A steel screw, Tr38x3, carries the specimen stage of a hardness tester and can't turn. We need the nut that turns on it and lifts it by hand over 109 mm. Heights are from the handwheel's underside.

- Handwheel: bore 45 mm, 12 deep, closed above by a lip with a 39 mm hole. It drives the nut and passes the nut's load down to the bearing.
- Thrust bearing 51109: the upper washer, bore 45, reaches from 0 to -4.8 and turns with the nut. The lower one, bore 47, ends at -14 and stands still.
- Fixed guide: bore 45.5 from -14 to -21. At -17.2 two screw tips, 2.5 mm thick, reach in to 20.95 mm from the axis. They must keep nut and wheel from lifting.

The load is 80 N: 7 kg of screw, stage and specimen, and 10 N of test force. The stage must stay where it is left. The thread is oiled. Yearly need: 400.

The nut has three jobs at three heights: thread and wheel seat at the top, bearing seat below them, and a hold-down at the foot. It is turned from cast CuSn12 tube, because bronze runs well on an oiled steel screw. Thread and seats are cut in one chucking, so the wheel runs true to the screw.

About 14 mm of full thread is enough: 80 N / (π x 36.5 x 1.5 x 4.7 turns) = 0.1 MPa. The thread climbs at only 1.5° (3 mm in π x 36.5), so friction holds the stage.

The wheel's seat is plain and 45.06 mm in diameter, a firm press of 0.06 mm, since it carries both torque and load by grip. The upper washer's seat is 45.02 mm, a lighter press.

Below, a plain skirt is bored to 39 mm to clear the screw. Its outside, 44.5 mm, leaves 0.5 mm all round in the guide. A groove 3 mm wide and 41.5 mm in diameter takes the screw tips with 0.25 mm of play above and below.

The part in CadQuery (millimetres):

```python
"""Lift nut. Its z = 0 lies 6 mm below the handwheel's underside; WHEEL_Z, NUT_Z, KEEPER_Z and SCREW_Z are heights in the whole tester."""

from math import radians, tan
import cadquery as cq

PRESS = 0.03
GRIP = 0.02  # how much larger the seat is than the bore of the bearing's upper washer


def span(size, middle=0):
    return middle - size / 2, middle + size / 2


LIFT_D, LIFT_PITCH, LIFT_DEPTH = 38, 3, 1.75  # ISO 2904 Tr38x3
NUT_ROOT_W = 1.15
WHEEL_Z = 184
THRUST_BORE = 45
NUT_Z = 178
NUT_L = 18
NUT_SKIRT_D, NUT_SKIRT_L, NUT_GROOVE_D, NUT_GROOVE_W = 44.5, 14.5, 41.5, 3
KEEPER_Z = 166.8
SCREW_Z = 70
NUT_START = (SCREW_Z + LIFT_PITCH / 2 - NUT_Z) % LIFT_PITCH  # where the nut's groove crosses +x


def turned(*profile):
    """Revolves a closed profile of (diameter, z) about z."""
    points = [(d / 2, z) for d, z in profile]
    return cq.Workplane("XZ").polyline(points).close().revolve(360, (0, 0, 0), (0, 1, 0))


def thread_groove(mouth_r, root_r, root_w):
    """One turn of a 30 degree trapezoidal groove."""
    mouth_w = root_w + 2 * abs(mouth_r - root_r) * tan(radians(15))
    path = cq.Wire.makeHelix(LIFT_PITCH, LIFT_PITCH, root_r)
    return (
        cq.Workplane("XZ")
        .polyline([(root_r, -root_w / 2), (mouth_r, -mouth_w / 2), (mouth_r, mouth_w / 2), (root_r, root_w / 2)])
        .close()
        .sweep(path, isFrenet=True)
    )


def lift_nut_blank():
    bore, shoulder, (low, high) = LIFT_D - LIFT_PITCH, WHEEL_Z - NUT_Z, span(NUT_GROOVE_W, KEEPER_Z - NUT_Z)
    skirt_chamfer, bore_chamfer = 0.3, 2
    return turned(
        (bore, 2),
        (LIFT_D + 1, 0),
        (LIFT_D + 1, -NUT_SKIRT_L),
        (NUT_SKIRT_D - 2 * skirt_chamfer, -NUT_SKIRT_L),
        (NUT_SKIRT_D, -NUT_SKIRT_L + skirt_chamfer),
        (NUT_SKIRT_D, low),
        (NUT_GROOVE_D, low),
        (NUT_GROOVE_D, high),
        (NUT_SKIRT_D, high),
        (NUT_SKIRT_D, 0),
        (THRUST_BORE + GRIP, 0.5),
        (THRUST_BORE + GRIP, shoulder),
        (THRUST_BORE + 2 * PRESS, shoulder + 0.5),
        (THRUST_BORE + 2 * PRESS, NUT_L - 1),
        (THRUST_BORE - 1, NUT_L),
        (bore + 2 * bore_chamfer, NUT_L),
        (bore, NUT_L - bore_chamfer),
    )


crest = (LIFT_D - LIFT_PITCH) / 2
groove = thread_groove(crest - 0.3, crest + LIFT_DEPTH, NUT_ROOT_W).val()
thread = (
    cq.Workplane("XY")
    .pushPoints([(0, 0, NUT_START + k * LIFT_PITCH) for k in range(-1, NUT_L // LIFT_PITCH)])
    .eachpoint(lambda loc: groove.moved(loc))
)

result = lift_nut_blank().cut(thread)
```
